A small floor robot draws dust through its filter with this fan wheel. Heights are in mm above the housing's floor, on the fan's axis.

- The motor hangs above. Its 2 mm knurled shaft points down and ends at 0.4. It gives 0.7 mN m at 10,500 rpm, anticlockwise seen from above.
- The ceiling is at 10.9, but only 7.9 within radius 12.1, under the motor.
- Air enters from below through a Ø30 hole. Two fixed lips stand round it up to 2.4, at radii 15 to 16.1 and 18.3 to 19.5, to seal against the wheel.
- A finger guard crosses the hole below the floor, with a free eye of Ø5.4 on the axis.
- The housing wall comes as near as radius 24.
- Aim: 1.3 L/s at 150 Pa.
- 200,000 a year.

The motor's torque is small, so the blades must be easy to drive. I mould it in polypropylene, 42 mm across, with 14 backward-curved blades 1.2 mm thick. At about 9,800 rpm the rim runs at 21.6 m/s. A third of 1.2 × 21.6² gives some 187 Pa, still to be tested.

A wheel closed above and below would normally trap the mould. Here the upper disc ends at radius 16.2 and the lower ring begins at 16.6, so the two mould halves pass each other and no slide is needed.

The disc is dished to stay about 1 mm under the motor's seat and the ceiling. A neck under the ring runs between the two fixed lips with about 0.5 mm to each side, which limits the air that leaks back. The blind 1.98 mm bore stops on the shaft's end, and the hub's nose dips into the guard's eye.

The part in CadQuery (millimetres):

```python
"""Impeller, on the fan's axis and the right way up; z = 0 lies 19.6 below the housing's floor."""

import math
import cadquery as cq

THIN = 1.5  # the housing's floor and the motor's seat
DRAFT = 1
DEEP_DRAFT = 0.6  # inner ends of the blades
ROOF_Z = 18.1  # underside of the housing's floor
FAN_FLOOR_Z = ROOF_Z + THIN
FAN_CEILING_Z = 30.5
FAN_MOTOR_Z = 29
IMPELLER_R, IMPELLER_EYE_R, IMPELLER_DISC_R, IMPELLER_T = 21, 14.5, 16.2, 1.2
BLADES, BLADE_T, BLADE_H, BLADE_SWEEP = 14, 1.2, 5.5, 38
FAN_GAP = 1
RING_GAP = 0.8
IMPELLER_TOP_Z, IMPELLER_DISH_Z = FAN_CEILING_Z - FAN_GAP, FAN_MOTOR_Z - THIN - FAN_GAP
RING_Z, RING_BORE_R = IMPELLER_TOP_Z - BLADE_H - IMPELLER_T, IMPELLER_DISC_R + 0.4  # underside of the inlet ring
PRESS_D = 1.98
MOTOR_SHAFT_L = 9


def polar(r, angle):
    return r * math.cos(math.radians(angle)), r * math.sin(math.radians(angle))


def lean(height, draft=DRAFT):
    return height * math.tan(math.radians(draft))


def turned(points, angle=360, origin=(0, 0, 0), x_dir=(1, 0, 0)):
    """Revolves a section of (radius, z) points about the vertical through the origin, anticlockwise from x_dir."""
    x_dir = cq.Vector(x_dir)
    plane = cq.Plane(origin=origin, xDir=x_dir, normal=x_dir.cross(cq.Vector(0, 0, 1)))
    return cq.Workplane(plane).polyline(points).close().revolve(angle, (0, 0), (0, 1))


def rise(line, t0, t1, z0, z1, draft=DRAFT):
    """Round-ended blade along a part of an arc, from z0 to z1, up or down; it narrows toward z1 by the draft."""
    centre, radius = line.arcCenter(), line.radius()
    wide = BLADE_T / 2
    narrow = wide - lean(abs(z1 - z0), draft)
    p0, p1 = line.positionAt(t0), line.positionAt(t1)
    out0, out1 = (p0 - centre).normalized(), (p1 - centre).normalized()
    sweep = math.degrees(line.Length() * (t1 - t0) / radius)
    section = [(radius - wide, z0), (radius + wide, z0), (radius + narrow, z1), (radius - narrow, z1)]
    half = [(0, z0), (wide, z0), (narrow, z1), (0, z1)]
    return (
        turned(section, sweep, centre, out1)  # the arc runs clockwise, so this goes back from its end
        .union(turned(half, 180, p0, out0))
        .union(turned(half, 180, p1, out1 * -1))
    )


def bore_hole(d, z0, z1, lead_in=0.3):
    """Pin hole from z0 down to z1, with a lead-in at z0."""
    return turned([(0, z0), (d / 2 + lead_in, z0), (d / 2, z0 - lead_in), (d / 2, z1), (0, z1)])


low, high, dish, bore = RING_Z, IMPELLER_TOP_Z, IMPELLER_DISH_Z, RING_BORE_R
foot, seat = FAN_FLOOR_Z + RING_GAP, FAN_MOTOR_Z - MOTOR_SHAFT_L  # of the neck; the shaft's end stops the hub
start, end = IMPELLER_EYE_R + BLADE_T / 2, IMPELLER_R - BLADE_T / 2 - 0.2
# curved backward, at 23 degrees to the rim; the impeller turns anticlockwise seen from above
camber = cq.Edge.makeThreePointArc(
    cq.Vector(*polar(start, 0)),
    cq.Vector(*polar(math.sqrt(start * end), -BLADE_SWEEP / 2)),
    cq.Vector(*polar(end, -BLADE_SWEEP)),
)
inner = rise(camber, 0, 0.24, high, low, draft=DEEP_DRAFT)
outer = rise(camber, 0.3, 1, low, high)

impeller = turned([(0, seat - 1), (2, seat - 1), (2.5, dish - IMPELLER_T), (12.8, dish - IMPELLER_T), (14.3, high - IMPELLER_T), (IMPELLER_DISC_R, high - IMPELLER_T), (IMPELLER_DISC_R - 0.1, high), (13.7, high), (12.2, dish), (0, dish)])
impeller = impeller.union(
    turned([(bore + 0.05, foot), (bore + IMPELLER_T - 0.05, foot), (bore + IMPELLER_T, low), (IMPELLER_R, low), (IMPELLER_R - 0.1, low + IMPELLER_T), (bore - 0.1, low + IMPELLER_T)])
)  # inlet ring and neck
for blade in (inner, outer):
    for i in range(BLADES):
        impeller = impeller.union(blade.rotate((0, 0, 0), (0, 0, 1), i * 360 / BLADES))
impeller = impeller.cut(bore_hole(PRESS_D, dish, seat))

result = impeller
```
